A welding torch's cable passes through the last joint of a robot, and a tube must keep it off the gears and their grease. Taking the reducer's output face as datum, the reducer's bore behind it is 24 mm. A seal for a 22 mm shaft has its lip at 65.5 mm, and the space ends at 71 mm. In front, the tool flange is screwed on with a Ø23 bore and, against the reducer, a recess of Ø28 and 2 mm depth; an insulating ring begins 18.5 mm out. A PTFE liner, 20 mm outside, slides in from the front, and its 0.5 mm flare must rest on the tube's end. The tube turns with the flange at up to 71 rpm, and the cable can press on its rear end with 200 N. One per robot, 400 a year.

Between a 20 mm liner and a 24 mm hole there is little room for a wall, and the rear end hangs free. So the tube is steel, C45, turned and drilled from bar: 20 mm bore, 22.9 mm outside. The cable's 200 N then moves the end by 200 × 69.5³ / (3 × 206,000 × 5,650) = 0.02 mm. In aluminium it would be about 0.06, which the seal's lip would have to follow.

A collar, Ø27.8 and 2.03 mm thick, lies in the flange's recess and is clamped against the reducer, so the tube needs no screws of its own. If it were only as thick as the recess is deep, nothing would surely press on it, and each 0.01 mm of play would let the rear end move by 0.01 × 69.5 / 27.8 = 0.025 mm. So its thickness is held to 2.03 ± 0.01 mm, and the flange's designer is asked to hold the recess to 2 ± 0.01 mm: the flange then always grips it, by 0.01 to 0.05 mm. The flange then stands on the collar, just clear of the reducer, and its screws' friction works at a mean radius of only 12.8 mm. Eight M3 screws of class 12.9, at 3.3 kN each and a friction of 0.1, still hold 8 × 3,300 × 0.1 × 0.0128 = 34 N m there; the joint's peak is 30.

At the rear the tube steps down to a 22 mm land, 5 mm long, plunge ground because a turned surface would wear the lip. A taper from 21 mm leads the seal on. The tube ends 69.5 mm back, inside the space. Its nose reaches 18 mm forward. With the flange 0.03 mm further out on the collar, that leaves 0.53 mm for the liner's 0.5 mm flare.

The model, in build123d:

```python
"""Guide tube."""

from build123d import *

LEAD = 0.5  # lead-in chamfer


def turned(section):
    """A half section of (r, z) or (r, z, corner radius), turned about z."""
    with BuildPart() as part:
        with BuildSketch(Plane.XZ) as half:
            with BuildLine():
                Polyline(*[point[:2] for point in section], close=True)
            make_face()
            for r, z, radius in (point for point in section if len(point) > 2):
                fillet(half.vertices().sort_by_distance((r, z, 0))[0], radius)
        revolve(axis=Axis.Z)
    return part.part


def eased(section, size=LEAD):
    """An anticlockwise half section with a lead-in on every square outside corner that has room for one."""
    points = []
    for before, point, after in zip(section[-1:] + section[:-1], section, section[1:] + section[:1]):
        a, b = Vector(before) - Vector(point), Vector(after) - Vector(point)
        if point[0] and b.cross(a).Z > 0 and abs(a.dot(b)) < 1e-6 and min(a.length, b.length) > 2.8 * size:
            points += [tuple(Vector(point) + way.normalized() * size)[:2] for way in (a, b)]
        else:
            points.append(point)
    return points


GUIDE_D = 23
GUIDE_BORE = 20
GUIDE_SEAL = (22, 28, 4)
GUIDE_COLLAR = 2.03  # thickness, ± 0.01; if the flange's recess is held to 2 ± 0.01, as asked, the flange always grips the collar
GUIDE_L, GUIDE_NOSE = 69.5, 18  # behind and ahead of the reducer's output face, on which its collar is clamped with sealant; 200 N on the steel tube's end moves it 0.02
GUIDE_LAND = [(GUIDE_SEAL[0] / 2 - 0.5, -GUIDE_L), (GUIDE_SEAL[0] / 2, 2 - GUIDE_L), (GUIDE_SEAL[0] / 2, 7 - GUIDE_L)]  # ground, with a lead-in for the seal's lip
GUIDE_SECTION = eased([(GUIDE_BORE / 2, -GUIDE_L), *GUIDE_LAND, (GUIDE_D / 2 - 0.05, 8 - GUIDE_L), (GUIDE_D / 2 - 0.05, 0), (13.9, 0), (13.9, GUIDE_COLLAR),
                       (GUIDE_D / 2 - 0.05, GUIDE_COLLAR), (GUIDE_D / 2 - 0.05, GUIDE_NOSE), (GUIDE_BORE / 2, GUIDE_NOSE)], 0.3)

with BuildPart() as tube:
    add(turned(GUIDE_SECTION))

result = tube.part
```
